- Short level strut in the end bay of a model wing. When someone knocks the tip, it leads most of the push back into the wing's main rail.
- Datum: the axis of the upright at its inner end. The outer end is 64 mm away.
- Inner neighbour: an upright aluminium tube, 5 x 1 mm.
- Outer neighbours: two 5 x 1 mm tubes that form a corner there. One drops straight down; the other rises inboard, 39.4° from upright.
- Worst load: 50 N square to the wing at the tip. The strut's share is about 1.85 N m of bending at its inner end. It may bend a little but must not give way.
- Splashes and damp.
- Two a year.

Bending at the inner weld decides this strut. Aluminium 6061 beside a weld yields at about 105 MPa. A 5 x 1 mm tube like its neighbours would give way fully at 105 x 16.3 mm³ = 1.7 N m, short of the 1.85 N m asked. A solid 5 mm rod holds 105 x 20.8 mm³ = 2.2 N m. I take the rod, which keeps the frame's diameter.

It does start to yield at its surface at 1.3 N m, so a full 50 N knock may leave a slight set. The brief allows that, and a thicker rod would overhang the tubes that it joins.

The rod is sawn 61.5 mm long. One saddle fits the inner upright. The outer end has two, one for each tube of the corner, so it beds on both. Stopping 1.25 mm short of each meeting point leaves a land on the saddles' ears for the weld.

The model, in OpenSCAD:

```openscad
// Tip rail. Solid, since it leads much of a knock at the tip into the middle rail: its welded end starts to yield at 35 N there, and gives at 60.

$fn = 96;

WING_D = 5;
TIP_BAY = 64;
RAIL_Z = 1869;
TOP_Z = 1947;

onto = WING_D;  // diameter of the tubes that it meets
start = [0];  // their leans from square, about y
end = [0, -90 - atan2(RAIL_Z - TOP_Z, TIP_BAY)];

// Sawn ends: short of the nodes, so that the saddles' ears keep a land.
trim = max(onto / 4, (onto - WING_D) / 2);
first = trim;
last = TIP_BAY - trim;

module saddle(x, lean) {
    translate([x, 0, 0])
        rotate([0, lean, 0])
            cylinder(d = onto, h = 4 * onto, center = true);
}

// A rod along x from node to node, with saddles for the tubes that it meets.
difference() {
    translate([first, 0, 0])
        rotate([0, 90, 0])
            cylinder(d = WING_D, h = last - first);
    for (lean = start)
        saddle(0, lean);
    for (lean = end)
        saddle(TIP_BAY, lean);
}
```
